On top of a waffle maker's hot steel lid, at the back, sits the part that holds the controls and forms the lid's half of the hinge. Datum: worktop z = 0, plate centre x = y = 0, y back.

- Lid: 100 mm radius, crown 96.7 high. M4 posts behind it at (±14, 78), upright, and (±28, 95, 80), level. Below it the hot plates' rims stand out to 103.5 mm radius, from z = 48.5 to 63.5.
- Thermostat spindle: 6 mm, at (0, 78), up to z = 115.5. Its dial is 43 mm across and starts at z = 99. Spills must not reach the spindle's opening.
- Two lenses, 18.5 × 11 mm, on a holder screwed up at (0, 42.5), over an 11 mm hole in the lid.
- Hinge pins on the ends of the base's 14 mm barrel: 11.8 mm across, 5 long from x = ±34, root radius 1, axis y = 112, z = 55. A 6 mm sleeve of leads leaves the right pin. From below, at z = 48.4, a cap keeps the lid on each pin, with two 2.9 mm tapping screws at x = ±43, y = 104.5 and 119.5.
- Open at 100°, the lid rests on a level deck at z = 40.6: 400 N there, 200 N per pin. The deck ends at y = 128; only two arms, 5 mm wide at x = ±30.5, run on to y = 143.
- Stored on end, the iron rests on this part at y = 148.

100,000 a year.

Fingers touch it, a hot lid carries it and the hinge loads it, so I press it in phenolic. It is a D in plan, 100 mm wide at its upper edge, with a 2.5 mm top and sides that thicken downward from 3 mm.

The rear wall is the lid's stop. It leans by 10°, so at 100° it lies flat on the level deck, and it is 4.5 mm thick for the 400 N. Beside it two forks drop over the pins. Each bears on about 3.5 mm of pin, 200 / (11.8 × 3.5) ≈ 5 MPa, and a step clears the root radius. Outboard of the fork a duct takes the leads up.

The dial sits in a well with a drain. A collar round the spindle rises 0.5 mm above the well's brim, so a spill drains or overflows before it gets in. Two screws hide under the dial, and two sit in deep wells at the back. Two tapered heels reach y = 148 for storage; a slide forms them together with the rear wells. With the lid open they hang between the deck's arms, clear of its edge.

The part in CadQuery (millimetres):

```python
"""Control housing."""

from math import radians, sqrt, tan
import cadquery as cq

MEET_Z = 57
PLATE_R = 103.5
UPPER_RIM = 6.5
LID_R, LID_TOP, CROWN_R, SHOULDER_R, LID_DRAFT = 100, 96.7, 750, 5.5, 1.5
LIP_Z = MEET_Z + UPPER_RIM
SHEET = 0.5
DIAL_Y, HOUSING_R, HOUSING_EDGE, HOUSING_TOP, BEVEL = 78, 50, 101, 104.5, 6
REAR_Y, REAR_LEAN, SIDE_DRAFT = 118.5, 10, 3
HOUSING_FOOT, TOP_WALL, STOP_WALL = 46, 2.5, 4.5  # the rear wall is the lid's stop
WELL_R, WELL_Z, SCALE_R, SCALE_STEP, SCALE_END = 24, 98, 28.5, 15.5, 77.5
WELL_SCREW_X, WELL_SEAT, WELL_FLOOR = 14, 96, 4  # screws under the dial
COLLAR_D, COLLAR_Z, WELL_DRAIN = 13, 105, (-12, 96)  # a collar round the spindle stands above the well's brim
REAR_X, REAR_Z, REAR_SEAT = 28, 80, 100  # screws from behind, deep in wells
STAND_Y, HEEL_X, HEEL_Z = 148, 18, 80.5  # it is stored on end, on two heels and the base's tail
LENS_L = 18.5
LENS_W = 11
LENS_AT = (6.5, 42.7)
LENS_TURN = 15
HOLDER_Z = 96.2
HOLDER_T = 1.5
HOLDER_SCREW = (0, 42.5)
CUP = 3
POD_X = 34
HINGE_Y = 112
HINGE_Z = 55
TRUNNION_D = 11.8
TRUNNION_L = 5
ROOT_R = 1
END_PLAY = 0.5
DUCT_W = 7.5
KNUCKLE_L = 22
KNUCKLE_Z = 48.4
CAP_SCREW = (43, 7.5)
PILOT_D = 2.5
SIDES = (1, -1)


def slope(angle):
    return tan(radians(angle))


def crown_z(r):
    return LID_TOP - CROWN_R + sqrt(CROWN_R ** 2 - r * r)


def rear_y(z):
    return REAR_Y + (HOUSING_EDGE - z) * slope(REAR_LEAN)


def pegs(places, d, z0, z1, draft=2.0):
    """Round bosses or cored holes: d across at z0, growing by the draft toward z1."""
    h = abs(z1 - z0)
    cone = cq.Solid.makeCone(d / 2, d / 2 + h * slope(draft), h, cq.Vector(0, 0, 0), cq.Vector(0, 0, z1 - z0))
    return cq.Workplane("XY", origin=(0, 0, z0)).pushPoints(places).eachpoint(lambda loc: cone.moved(loc), True)


def ruled_loft(*wires):
    return cq.Workplane(obj=cq.Solid.makeLoft(list(wires), True))


def rounded_rect(workplane, w, l, r):
    wire = workplane.rect(w, l).val()
    return wire.fillet2D(r, wire.Vertices()) if r else wire


def block(x, y, w, l, z0, z1, draft=1.0, r=0.0):
    """A drafted block: w by l at z0, growing toward z1."""
    grow = abs(z1 - z0) * slope(draft)
    return ruled_loft(
        rounded_rect(cq.Workplane("XY", origin=(x, y, z0)), w, l, r),
        rounded_rect(cq.Workplane("XY", origin=(x, y, z1)), w + 2 * grow, l + 2 * grow, r + grow if r else 0),
    )


def turned(points):
    return cq.Workplane("XZ").polyline(points).close().revolve(360, (0, 0, 0), (0, 1, 0))


WELL_SCREWS = [(s * WELL_SCREW_X, DIAL_Y) for s in SIDES]


def lid_room():
    """What the housing keeps clear of: the shell, and the hot rims with an air gap."""
    lip = LIP_Z + SHEET
    edge = LID_R - (crown_z(LID_R) - lip) * slope(LID_DRAFT)
    shell = (
        cq.Workplane("XZ")
        .moveTo(0, crown_z(0))
        .threePointArc((edge / 2, crown_z(edge / 2)), (edge, crown_z(edge)))
        .lineTo(LID_R, lip)
        .lineTo(LID_R, 20)
        .lineTo(0, 20)
        .close()
        .revolve(360, (0, 0, 0), (0, 1, 0))
        .edges(cq.selectors.RadiusNthSelector(0))
        .fillet(SHOULDER_R)
    )
    return shell.union(turned([(0, 20), (PLATE_R + 2.3, 20), (PLATE_R + 1.3, LIP_Z + 2.5), (0, LIP_Z + 2.5)]))


def d_plan(z, r, back, corner):
    return (
        cq.Workplane("XY", origin=(0, 0, z))
        .moveTo(-r, DIAL_Y)
        .threePointArc((0, DIAL_Y - r), (r, DIAL_Y))
        .lineTo(r, back - corner)
        .tangentArcPoint((r - corner, back), relative=False)
        .lineTo(-r + corner, back)
        .tangentArcPoint((-r, back - corner), relative=False)
        .close()
        .val()
    )


def housing_form():
    foot_r = HOUSING_R + (HOUSING_EDGE - HOUSING_FOOT) * slope(SIDE_DRAFT)
    return (
        ruled_loft(
            d_plan(HOUSING_FOOT, foot_r, rear_y(HOUSING_FOOT), 4),
            d_plan(HOUSING_EDGE, HOUSING_R, REAR_Y, 4),
            d_plan(HOUSING_TOP, HOUSING_R - BEVEL, REAR_Y - BEVEL - 2, 2),
        )
        .edges()
        .filter(lambda e: abs(e.Center().z - HOUSING_EDGE) < 0.01)
        .fillet(2)
        .edges(">Z")
        .fillet(3)
    )


def lens_plan(grow, z):
    """The lens's outline, a half oval with round corners, grown all round."""
    w, l, r = LENS_W / 2 + grow, LENS_L + grow, max(1.5 + grow, 0.7)
    return (
        cq.Workplane("XY", origin=(0, 0, z))
        .moveTo(3, w)
        .lineTo(r - grow, w)
        .tangentArcPoint((-grow, w - r), relative=False)
        .lineTo(-grow, r - w)
        .tangentArcPoint((r - grow, -w), relative=False)
        .lineTo(3, -w)
        .bezier([(12, -w), (l, -0.6 * w), (l, 0)], includeCurrent=True)
        .bezier([(l, 0.6 * w), (12, w), (3, w)], includeCurrent=True)
        .close()
        .val()
    )


def lens_form(grow, z0, z1):
    return ruled_loft(lens_plan(grow, z0), lens_plan(grow - (z1 - z0) * slope(2), z1))


KNUCKLE_X = POD_X + END_PLAY
CAP_SCREWS = [(s * CAP_SCREW[0], HINGE_Y + k * CAP_SCREW[1]) for s in SIDES for k in SIDES]


def rear_cores():
    """Wells for the two screws that draw the housing against the plate's rear posts, and above them pockets that lighten their bosses."""
    well = turned([(0, -8), (2.4, -8), (2.5, 0), (4.75, 0), (5.1, 24), (0, 24)])
    pocket = block(0, 0, 10, 8, 0, 22, 1, 2)
    return [
        core.rotate((0, 0, 0), (1, 0, 0), -90).translate((s * REAR_X, REAR_SEAT, z))
        for s in SIDES
        for core, z in ((well, REAR_Z), (pocket, REAR_Z + 13))
    ]


def heel():
    return ruled_loft(*[
        rounded_rect(cq.Workplane(cq.Plane((0, y, z), (1, 0, 0), (0, 1, 0))), w, h, 1.2)
        for y, z, w, h in ((REAR_Y + 0.5, HEEL_Z + 4.5, 6, 19), (STAND_Y, HEEL_Z, 4.5, 3))
    ])


def knuckle(form):
    """The right one: a fork that drops over the trunnion, and outboard of it the duct in which the leads rise"""
    part = (
        block(KNUCKLE_X + 7.5, HINGE_Y, 15, KNUCKLE_L, KNUCKLE_Z, HOUSING_TOP - 1, 0.7, 2)
        .union(block(REAR_X, HINGE_Y - 2, 15, 32, REAR_Z - 7, HOUSING_TOP - 1, 0.7, 2))  # boss of the rear screw
        .intersect(form)
        .cut(block(KNUCKLE_X + 8, HINGE_Y, 9, DUCT_W - 0.5, HOUSING_EDGE - 3, KNUCKLE_Z, 0.6, 1.5))
        .cut(block(KNUCKLE_X + 2, HINGE_Y, 10, DUCT_W - 0.4, REAR_Z - 7, KNUCKLE_Z, 0.6))
    )
    for seat, deep in ((TRUNNION_D / 2 + 0.2, TRUNNION_L), (TRUNNION_D / 2 + ROOT_R, ROOT_R)):  # the fork, and a step that clears the trunnion's root
        mouth = seat + 10 * slope(1)
        slot = (
            cq.Workplane("YZ", origin=(POD_X - 1, HINGE_Y, HINGE_Z + 0.4))
            .moveTo(-seat, 0)
            .threePointArc((0, seat), (seat, 0))
            .lineTo(mouth, -10)
            .lineTo(-mouth, -10)
            .close()
            .extrude(TRUNNION_L + 3)
            .intersect(block(POD_X, HINGE_Y, 2 * (deep + END_PLAY), 20, HINGE_Z + 7, KNUCKLE_Z - 1))
        )
        part = part.cut(slot)
    return part


under, inner = HOUSING_TOP - TOP_WALL, HOUSING_R - 3
form = housing_form()
cavity = ruled_loft(
    d_plan(HOUSING_FOOT - 1, inner + 1, rear_y(HOUSING_FOOT - 1) - STOP_WALL, 1.5),
    d_plan(HOUSING_EDGE - 2, inner, rear_y(HOUSING_EDGE - 2) - STOP_WALL, 1.5),
    d_plan(under, inner - 4, REAR_Y - BEVEL - 3, 1),
)
housing = (
    form.cut(cavity)
    .union(pegs([(0, DIAL_Y)], 2 * (WELL_R + 2.2), WELL_Z - WELL_FLOOR, under + 1))
    .union(pegs(WELL_SCREWS, 13, WELL_Z - 8, WELL_Z))
    .cut(pegs([(0, DIAL_Y)], 2 * WELL_R - 0.5, WELL_Z, HOUSING_TOP))
    .edges(cq.selectors.NearestToPointSelector((0, DIAL_Y, HOUSING_TOP)))
    .fillet(0.8)  # the well's soft brim
    .union(pegs([(0, DIAL_Y)], COLLAR_D, COLLAR_Z, WELL_Z))
    .cut(pegs([(0, DIAL_Y)], 8, WELL_Z - WELL_FLOOR, COLLAR_Z))
    .cut(pegs([WELL_DRAIN], 3.4, WELL_Z - WELL_FLOOR, WELL_Z))  # spills run down the outside of the shell
    .cut(pegs(WELL_SCREWS, 9.5, WELL_SEAT, WELL_Z))
    .cut(pegs(WELL_SCREWS, 4.8, WELL_SEAT, WELL_Z - 9, 1))
)

# Green on the right, red on the left; each points outward along its own x.
lens = lens_form(0.25, under - 0.5, HOUSING_TOP + 0.5)
for s in SIDES:
    housing = housing.cut(
        lens.rotate((0, 0, 0), (0, 0, 1), 90 - s * (90 - LENS_TURN)).translate((s * LENS_AT[0], LENS_AT[1], 0))
    )

# the scale's dots, and its zero at the front
dots = cq.Workplane("XY", origin=(0, DIAL_Y, HOUSING_TOP + 0.9))
housing = housing.cut(dots.polarArray(SCALE_R, 90 - SCALE_END, 10 * SCALE_STEP, 11).sphere(1.3))
housing = housing.cut(cq.Workplane("XY", origin=(0, DIAL_Y - SCALE_R, HOUSING_TOP + 0.9)).sphere(1.5))

housing = housing.cut(block(0, 130, 2 * inner + 2.2, 27, 67, HOUSING_FOOT - 1))  # the rear wall ends above the barrel
for corner in (  # the cheeks' lower corners
    [(rear_y(59), 59), (rear_y(59) - 10, HOUSING_FOOT - 1), (135, HOUSING_FOOT - 1), (135, 59 + 10)],
    [(105, HOUSING_FOOT - 1), (88, 63), (80, 63), (80, HOUSING_FOOT - 1)],
):
    housing = housing.cut(cq.Workplane("YZ").polyline(corner).close().extrude(60, both=True))

right_knuckle = knuckle(form)
housing = housing.union(right_knuckle).union(right_knuckle.mirror("YZ"))
for s in SIDES:
    housing = housing.union(heel().translate((s * HEEL_X, 0, 0)))

housing = housing.cut(lid_room())
for core in rear_cores():
    housing = housing.cut(core)

housing = (
    housing
    .union(pegs([HOLDER_SCREW], 6.5, HOLDER_Z + HOLDER_T - CUP, under + 1))  # reaches into the shell's hole, where the lamp holder seats on it
    .cut(pegs([HOLDER_SCREW], PILOT_D - 0.1, HOUSING_TOP - 1.2, HOLDER_Z - CUP, 0.5))
    .cut(pegs(CAP_SCREWS, PILOT_D - 0.1, KNUCKLE_Z + 11, KNUCKLE_Z, 0.5))
)

result = housing
```
